- Fixed half of a smoker lid's hinge, joined to a thin steel drum of 140 mm outside radius. Four per smoker, 80,000 a year.
- Datum: the hinge pin's axis, parallel to the drum's and 11 mm above its surface.
- Pin: 5 mm, with 68.8 mm between its head and its clip.
- Moving leaf: 62 mm wide, turning on the pin between this part's bearings.
- Stop: at 115° open, the leaf's tail comes down 14 mm behind the pin and needs a face 9 mm below the pin's axis.
- The lid's rear edge lies nearly 15 mm in front of the pin when shut. Behind the pin the drum is bare for 80 mm.
- Load: 5 N·m backward through the leaf when someone pushes the open lid.
- Heat, rain and paint.

The thin drum is the weak side of this joint, so the base has to spread its load. It is a U of 2 mm DC01 with a long heel behind it. The floor touches the drum under the pin, and the heel is bent to touch it again 22 degrees further back. Spot welds along both lines are 53 mm apart, so 5 N·m pulls on them with only about 94 N.

The U is 68 mm wide outside and 64 inside. That leaves 1 mm at each side of the leaf for paint, and 0.8 mm on the pin. The holes are 5.5 mm for the same reason.

The floor's upper face is the lid's stop, so no extra piece is needed. The ears end 7 mm in front of the pin, well short of the lid's edge, and have round tops. At 80,000 a year it runs in a progressive die.

The model, in CadQuery:

```python
"""Hinge base. A U with a heel, both welded to the shell. The pin lies along x, through the origin; y points to the rear."""

from math import cos, radians, sin, tan
import cadquery as cq

RELIEF, TAB_CORNER = 0.5, 4  # a flange ends short of the next bend; its corners are round
DRUM_R = 140
STRAP_W = 62
HINGE_T = 2
PIN_HOLE = 5.5
PIN_RISE = 11
EAR_R = 7
HINGE_PLAY, BASE_BACK = 1, 17
HEEL_ANGLE, HEEL_END = 22, 8  # the base's second row of welds: degrees behind the pin, and the length beyond it


def sind(a):
    return sin(radians(a))


def cosd(a):
    return cos(radians(a))


def tand(a):
    return tan(radians(a))


def rim(angle, r, along=0):
    """(y, z) at that angle and radius of a chamber, moved along the tangent."""
    return -r * cosd(angle) + along * sind(angle), r * sind(angle) + along * cosd(angle)


def corner(t):
    """What a square bend and its relief take from the outside of a sheet."""
    return 2 * t + RELIEF


def channel(width, length, height, t):
    """A U channel along y, by its outside sizes, standing on its back."""
    inside = (
        cq.Workplane("XY", origin=(0, 0, t))
        .box(width - 2 * t, length, height - t, centered=(True, False, False))
        .edges("|Y and <Z")
        .fillet(t)
    )
    return (
        cq.Workplane("XY")
        .box(width, length, height, centered=(True, False, False))
        .edges("|Y and <Z")
        .fillet(2 * t)
        .cut(inside)
    )


def heel_side(r):
    """One side of the heel's section, at radius r from the drum's axis."""
    return [(0, r), (r * tand(HEEL_ANGLE / 2), r), rim(90 + HEEL_ANGLE, r, HEEL_END)]


BASE_W = STRAP_W + 2 * (HINGE_PLAY + HINGE_T)

base = (
    channel(BASE_W, EAR_R + BASE_BACK, PIN_RISE + EAR_R, HINGE_T)
    .translate((0, -EAR_R, -PIN_RISE))
    .edges("|X and >Z")
    .fillet(EAR_R)
)
pin_hole = cq.Workplane("YZ", origin=(-BASE_W, 0, 0)).circle(PIN_HOLE / 2).extrude(2 * BASE_W)

heel_w = STRAP_W - 2 * corner(HINGE_T)
inner, outer = heel_side(DRUM_R), heel_side(DRUM_R + HINGE_T)
heel = (
    cq.Workplane("YZ", origin=(-heel_w / 2, 0, -PIN_RISE - DRUM_R))
    .polyline(inner + outer[::-1])
    .close()
    .extrude(heel_w)
    .edges(cq.selectors.NearestToPointSelector((0, inner[1][0], -PIN_RISE)))
    .fillet(HINGE_T)
    .edges(cq.selectors.NearestToPointSelector((0, outer[1][0], HINGE_T - PIN_RISE)))
    .fillet(2 * HINGE_T)
    .faces(">Y")
    .edges("not |X")
    .fillet(TAB_CORNER)
)

result = base.cut(pin_hole).union(heel)
```
